To put on a back-support suit, the wearer closes each thigh cuff with a 25 mm side-release buckle, and this part ties the buckle's plug to the padded inner side of the cuff and sets the girth, with at least 120 mm of adjustment. The plug's bar is 7 x 5 mm in a 26.5 mm opening, and its frame reaches 12.5 mm back from the bar; on the pad, a leather patch covers this part's root from 28 mm behind the pad's datum up to the datum itself. The pull is up to 100 N, and the yearly need is 4,000.

The adjustment sets the length. Fully let out, the plug's bar is 153 mm from the patch's edge. Slid in until its frame meets the patch, it has travelled about 140 mm.

The strap is 25 x 1 mm webbing, to suit the buckle, and 100 N loads it with 4 N/mm². Its root runs 22 mm under the patch, which is the length for the stitches. From there it goes out to the plug, once round the bar and back over itself, where friction holds it. When the cuff is at its widest, the tail is 49 mm long from the bar, and about 36 mm of it stands clear of the plug's frame to grip.

That makes a strip of about 240 mm. The laser seals the ends as it cuts them. The turn round the bar is only threaded, not folded hot, since it moves along the strap each time the girth is set. The buckle is threaded before the root is sewn.

The model, in OpenSCAD:

```openscad
// Buckle strap, fully let out. X runs outward from the pad, with its zero at the plug's bar, 153 mm from the pad's datum; Z is up from the pad's face.

$fn = 96;

WEBBING = 1;
NARROW_WEBBING = 25;
TWO_PLIES = 2.1;
INNER_PLUG_AT = 153;
BUCKLE_STRAP_LAP = 22;
BUCKLE_STRAP_TAIL = 49;
EYE_FAR = 4.5;
EYE_NEAR = -3.5;
EYE_FOOT = -7.5;
EYE_HEIGHT = 6.5;
EYE_RADIUS = 2;

// Webbing round a buckle's bar: the lengths of its lower and its upper ply.
function eye(lower, upper) =
    let (middle = WEBBING / 2)
    [
        [-lower, middle],
        [EYE_FAR, middle, EYE_RADIUS],
        [EYE_FAR, EYE_HEIGHT, EYE_RADIUS],
        [EYE_NEAR, EYE_HEIGHT, EYE_RADIUS],
        [EYE_FOOT, TWO_PLIES - middle, EYE_RADIUS],
        [-upper, TWO_PLIES - middle]
    ];

BUCKLE_STRAP_FOLDS = eye(INNER_PLUG_AT + BUCKLE_STRAP_LAP, BUCKLE_STRAP_TAIL);

function spot(fold) = [fold[0], fold[1]];

// The arc round a fold, stepped to the left of the middle line.
function corner(before, here, after, by) =
    let (
        way_in = spot(here) - spot(before),
        way_out = spot(after) - spot(here),
        heading = atan2(way_in[1], way_in[0]),
        turn = atan2(way_in[0] * way_out[1] - way_in[1] * way_out[0], way_in * way_out),
        radius = here[2] * sign(turn),
        left = heading + 90,
        centre = spot(here) + radius / cos(turn / 2) * [cos(left + turn / 2), sin(left + turn / 2)],
        steps = ceil($fn * abs(turn) / 360)
    )
    [for (i = [0:steps])
        let (a = left + turn * i / steps)
        centre + (by - radius) * [cos(a), sin(a)]];

// One face of the strip; the lower ply runs outward and the upper one back.
function stepped_left(folds, by) =
    let (last = len(folds) - 1)
    [
        spot(folds[0]) + [0, by],
        for (k = [1:last - 1]) each corner(folds[k - 1], folds[k], folds[k + 1], by),
        spot(folds[last]) - [0, by]
    ];

function reversed(points) = [for (k = [len(points) - 1:-1:0]) points[k]];

// The section of a strip, from its middle line.
module plies(folds, thickness) {
    polygon(concat(
        stepped_left(folds, -thickness / 2),
        reversed(stepped_left(folds, thickness / 2))
    ));
}

module strip(folds, width, thickness) {
    rotate([90, 0, 0])
        linear_extrude(height = width, center = true)
            plies(folds, thickness);
}

strip(BUCKLE_STRAP_FOLDS, NARROW_WEBBING, WEBBING);
```
